Two metal feet of a clamped kitchen grinder stand on the table top. Each needs a soft shoe. Datum: the foot's flat underside.

- Foot: 16.4 mm long, and 19.5 mm wide and 4 mm thick at the arch. Its sides, top and underside are drafted by 1° along its length, so its outer end is 18.9 mm wide and 3.4 mm thick.
- Above it an arch rises from one end of its length, and a rib up to 4.5 mm thick runs along the middle. Both sides of the width are free on top.
- The grinder's height allows 2 mm between foot and table.
- Load: up to 750 N from the clamp, and up to 1,100 N when hard cranking leans the grinder toward one foot.
- No marks on varnish, and no slipping.
- Pushed on by hand; it must stay on when the grinder is lifted off and washed.
- Two per grinder: 200,000 a year.

A thermoplastic elastomer grips the table, spares the varnish and moulds quickly. The shoe is an open boot with a 2 mm sole, as the height allows. At 1,100 N the foot, 19.2 mm wide at mid-length, presses on it with 1,100 / (16.4 x 19.2) = 3.5 MPa on average, and harder near the arch, as its underside leans by 1°; how far it then creeps is to be tested.

Walls 1.6 mm thick surround the foot on all four sides, so it can't slide off its sole. The top stays open for arch and rib. Only the two walls across the width carry beads, 0.6 mm high, which snap over the foot's free upper edges. They are low enough to strip off the mould's core, so the tool needs no slides. At the foot's outer end, which is narrower, they catch only 0.3 mm; whether the shoe then stays on in the wash is to be tested.

The boot is 7.6 mm high, 1.6 mm more than sole and foot, which gives the beads a sloping lead-in. Its lower edges are rounded.

CAD program (CadQuery, mm):

```python
"""Jaw pad. A boot whose two beads snap over both sides of a foot's width.

The origin is under the sole, 2 mm below the foot's underside.
"""

import cadquery as cq

HOPPER_R = 35
ARCH_R = 17
PAD_WALL, PAD_SOLE, PAD_LIP = 1.6, 2, 1.6
FOOT_T, FOOT_W, FOOT_Z, BEAD = 4, 19.5, HOPPER_R - PAD_WALL, 0.6
PAD_H = PAD_SOLE + FOOT_T + PAD_LIP

length, w, seat = FOOT_Z - ARCH_R, FOOT_W / 2, PAD_SOLE + FOOT_T
outline = cq.Sketch().rect(length + 2 * PAD_WALL, FOOT_W + 2 * PAD_WALL).vertices().fillet(1.5)
pad = (
    cq.Workplane("XY", origin=(0, 0, PAD_H))
    .placeSketch(outline)
    .extrude(-PAD_H, taper=1)
    .faces("<Z")
    .edges()
    .fillet(0.8)
)

side = [(w, PAD_SOLE), (w, seat), (w - BEAD, seat + 0.1), (w - BEAD, seat + 0.5), (w, PAD_H)]
pocket = (
    cq.Workplane("YZ")
    .polyline(side + [(-y, z) for y, z in reversed(side)])
    .close()
    .extrude(length / 2, both=True)
)

result = pad.cut(pocket)
```
